Above the circuit board of a robot joint we need a carrier for an angle sensor. Datum: the joint's axis at the carrier's underside; angles count from the side port.

- It stands on three M3 posts at radius 62 mm, at 60, 180 and 300°. Three more posts screw on above it.
- A bearing 27 mm across, with a small flange resting on top, centres it on the cable tube.
- The magnetic sensor hangs below on two M2 screws, 9 mm apart, at radius 18 mm and 105°. Its magnet ring turns 5.3 mm under the carrier.
- Plugs on the board must stay reachable at 0 and 240°, from radius 42 mm outward. So must the sensor's plug (radius 56.5 mm, 105°) and the brake's hand release (48.5 mm, 136°).
- The cap leaves a radius of 68 mm.

Loads are small. Yearly: 3,000.

Everything here lies in one plane, so a flat plate does the job. It is laser cut from 2.28 mm 5052 aluminium, which doesn't disturb the magnet ring's field as steel would.

The outline is a 131 mm circle, which takes in the three post holes. Three round bays are cut into it. Those at 0 and 240° reach in to radius 37 mm and free the board's plugs. The third, at 125°, reaches in to 23.5 mm, so that one opening serves both the sensor's plug and a finger on the brake release. Their corners are rounded to 1.5 mm, and the plate is tumbled, because hands and wires pass there.

The bearing's hole is bored to 27.02 mm after cutting, since it centres plate and sensor on the magnet ring and a laser edge isn't true enough for that. The post holes are 3.2 mm, so the bearing alone decides where the plate sits. The sensor's holes are 2.4 mm, which leaves the sensor 0.2 mm of play each way on its M2 screws until they are tight, so a jig centred in the bearing must hold it at radius 18 mm while they are tightened.

The part in CadQuery (millimetres):

```python
"""Large cover plate."""

import cadquery as cq

CLEAR = {2: 2.4, 2.5: 2.7, 3: 3.4, 4: 4.5, 5: 5.5, 6: 6.6, 8: 8.5}
BEARING_PLAY = 0.02
POST_ANGLES = (60, 180, 300)
COVER = 2.28
SERVICE_BAY_ANGLE = 125
READER_ANGLE, READER_SCREWS = 105, 9
SHAFT_PLUG_ANGLE = 240

post_r = 62
arch = 8.5
tube_bearing = (20, 27)

board_r = post_r + 4.5
riser_x = board_r - 3.5  # where the wires pass the board
plug_r = riser_x - 2 * arch
reader_r = tube_bearing[1] / 2 + 4.5

bay = 0.7 * board_r
bays = (
    (plug_r - 9, 0),  # the plugs stand in these bays
    (plug_r - 9, SHAFT_PLUG_ANGLE),
    (reader_r + 5.5, SERVICE_BAY_ANGLE),  # a finger reaches the brake's plunger and the reader's plug here
)

plate = cq.Workplane("XY").circle(board_r - 1).extrude(COVER)
for depth_r, angle in bays:
    cutter = cq.Workplane("XY").center(depth_r + bay, 0).circle(bay).extrude(COVER)
    plate = plate.cut(cutter.rotate((0, 0, 0), (0, 0, 1), angle))
plate = plate.edges("|Z").fillet(1.5)

result = (
    plate.faces(">Z").workplane(origin=(0, 0, COVER))
    .hole(tube_bearing[1] + BEARING_PLAY)  # this bearing centres plate and reader on the magnet ring
    .polarArray(post_r, POST_ANGLES[0], 360, len(POST_ANGLES))
    .hole(2 * 1.6)
    .transformed(rotate=(0, 0, READER_ANGLE))
    .pushPoints([(reader_r, y) for y in (-READER_SCREWS / 2, READER_SCREWS / 2)])
    .hole(CLEAR[2])
)
```
